Stacked 90 mm long, these sheets form the iron core of a 1 kW servo motor's stator, with twelve coils of 33 turns of 0.8 mm wire, each round its own tooth. About the motor axis, the stack is shrunk into a 74 mm aluminium bore that reaches 100 °C, and an eight-pole rotor 41 mm across turns inside it at up to 3,000 rpm. A 4 mm pin reaches in to 35.9 mm radius to set the angle, and two 1.9 mm pegs of each end insulator enter at 34 mm radius, opposite each other. Peak torque is 12 N m, and iron loss must stay low because the winding runs near its limit. Supply enough for 4,000 stacks a year.

Eight poles at 2,500 rpm cycle the flux at 167 Hz, so the iron must be thin and insulated. I use 0.5 mm M400-50A with a phosphate coat: 180 leaves a stack, 720,000 a year, which pays for a progressive die.

The outside is 74.09 mm. Of that 0.09 mm fit, about 0.025 remains at 100 °C. The 42 mm bore leaves a 0.5 mm air gap.

The teeth are 6 mm wide. A tooth's flux splits two ways behind it, so the ring needs at least 3 mm; it has 3.5 at the slot corners. Slots run from 22.6 to 33.2 mm radius with 0.8 mm corners, which spare the slot insulation. The 2.6 mm mouth lets the wire in.

The pin's notch, 4.2 mm wide and 1.3 deep, and the two 2 mm peg holes all lie behind teeth, where the iron is deepest. The notch leaves 2.95 mm to the slot corner on each side, 2% under the 3 mm needed, which one tooth can bear. A peg hole leaves only 2.3 mm on each side, so with holes in every leaf 4.6 mm of iron would carry the flux of a 6 mm tooth, a third denser, along the whole stack. The die's peg-hole punches therefore switch off: the pegs enter only 2.5 mm, so six leaves at each end, 3 mm, get the holes and the 168 between them stay whole. The twelve with holes, 7% of the stack, still run a third denser behind those two teeth. The program draws an end leaf, or with PEGGED set to False one of the 168.

CAD program (build123d, mm):

```python
"""Stator lamination."""

import math
from build123d import *

STATOR_D = 74
STATOR_BORE = 42
LEAF_T = 0.5
STATOR_FIT, STATOR_NOTCH = 0.09, (4.2, 1.3)  # still tight with the housing at 100 deg C; notch: width, depth
STATOR_TURN = 15
SLOTS, TOOTH_W, SLOT_IN, SLOT_OUT, SLOT_MOUTH, SLOT_R = 12, 6, 22.6, 33.2, 2.6, 0.8
PEG_HOLE = 2
PEG_R = 34
PEGGED = True  # one of the six leaves at each end; False: one of the 168 between, made with the peg-hole punches off


def tan(degrees):
    return math.tan(math.radians(degrees))


def polar(r, degrees):
    return r * math.cos(math.radians(degrees)), r * math.sin(math.radians(degrees))


def turned(corners, degrees):
    c, s = polar(1, degrees)
    return [(x * c - y * s, x * s + y * c, *r) for x, y, *r in corners]


def outline(corners, plane=Plane.XY):
    """A closed sketch through (x, y) or (x, y, radius of that corner)."""
    points = [c[:2] for c in corners]
    clockwise = sum((b[0] - a[0]) * (b[1] + a[1]) for a, b in zip(points, points[1:] + points[:1])) > 0
    with BuildSketch(plane) as sketch:
        Polygon(*(points[::-1] if clockwise else points), align=None)
        for radius in sorted({c[2] for c in corners if len(c) > 2}):
            spots = [Vector(*c[:2]) for c in corners if c[2:] == (radius,)]
            fillet([v for v in sketch.vertices() if any((Vector(v) - s).length < 1e-5 for s in spots)], radius)
    return sketch.sketch


def rectangle(x0, x1, y0, y1, radius=0):
    return [(x, y, radius) if radius else (x, y) for x, y in ((x0, y0), (x1, y0), (x1, y1), (x0, y1))]


def discs(points, d, plane=Plane.XY):
    with BuildSketch(plane) as sketch:
        with Locations(*points):
            Circle(d / 2)
    return sketch.sketch


def slot_half_width(x, inset=0):
    return x * tan(180 / SLOTS) - (TOOTH_W / 2 + inset) / math.cos(math.pi / SLOTS)


def slot_corners():
    """A slot about +x, with its mouth running out into the bore."""
    half = [(STATOR_BORE / 2 - 1, SLOT_MOUTH / 2), (SLOT_IN, SLOT_MOUTH / 2), (SLOT_IN, slot_half_width(SLOT_IN), SLOT_R), (SLOT_OUT, slot_half_width(SLOT_OUT), SLOT_R)]
    return [(x, -y, *r) for x, y, *r in half] + half[::-1]


def slotted_ring(outside, bore):
    with BuildSketch() as sketch:
        Circle(outside / 2)
        Circle(bore / 2, mode=Mode.SUBTRACT)
        slot = outline(slot_corners())
        with PolarLocations(0, SLOTS):
            add(slot, mode=Mode.SUBTRACT)
    return sketch.sketch


NOTCH_CORNERS = turned(rectangle(-STATOR_NOTCH[0] / 2, STATOR_NOTCH[0] / 2, -STATOR_D / 2 - 1, STATOR_NOTCH[1] - STATOR_D / 2, 0.4), -STATOR_TURN)
PEGS = [polar(PEG_R, 180 / SLOTS + 180 * k) for k in range(2)]

with BuildPart() as part:
    extrude(slotted_ring(STATOR_D + STATOR_FIT, STATOR_BORE), amount=LEAF_T)
    extrude(outline(NOTCH_CORNERS), amount=LEAF_T, mode=Mode.SUBTRACT)
    if PEGGED:
        extrude(discs(PEGS, PEG_HOLE), amount=LEAF_T, mode=Mode.SUBTRACT)

result = part.part
```
